- Turns the water through 90° in the pipe loop of a fire monitor.
- It joins stainless tubes and fittings, with two exceptions all of 70 mm outside and 58 mm bore. One of the four ends in a swivel's socket, 71.8 mm wide and 3 mm deep, with a 60 mm bore beyond it. Another ends on the flat face of the nozzle's nipple, which is 80 mm outside with a 58 mm bore.
- To keep the loop low, each end may lie at most 60 mm from the point where the two axes cross.
- Flow: 40 L/s, or 15 m/s. Working pressure 13 bar, at most 16.
- At 16 bar, pressure and flow together push the bend outward with 6.8 kN.
- Fire water, outdoor use, radiant heat.
- 800 a year; the joints must be permanent and tight.

Sixty millimetres from the axes' crossing rules out bent tube: the inside of the bend would have a radius of 25 mm or less on a 70 mm pipe. Common short-radius welding elbows, at about one diameter, are too long as well. So this is a casting, in 304 to weld to its neighbours.

I use a centre-line radius of 50 mm. Inside the bend the outer skin then has a 15 mm radius, and the waterway 21 mm. The bore stays 58 mm throughout, so there are no steps at the joints but one: in the swivel the bore widens to 60 mm. That step is 1 mm all round and faces downstream, so the water doesn't strike it.

The wall is 6 mm, like the tubes, which makes an even butt weld and is thick enough to pour in sand. On the 80 mm nipple the elbow stands 5 mm inside the edge, which leaves room for a fillet weld. Pressure needs far less: 1.6 MPa gives 7.7 MPa round a straight pipe, and about 15 on the inside of the bend.

A core forms the waterway. Only the two ends are machined, square to each other, for welding.

The model, in CadQuery:

```python
"""Elbow."""

import cadquery as cq

PIPE, PIPE_WALL, ELBOW_R = 70, 6, 50
WATERWAY = PIPE - 2 * PIPE_WALL

# A quarter bend about Z, from the +x axis to the +y axis.
elbow = (
    cq.Workplane("XZ")
    .moveTo(ELBOW_R, 0)
    .circle(PIPE / 2)
    .circle(WATERWAY / 2)
    .revolve(90, (0, 0, 0), (0, 1, 0))
)

result = elbow
```
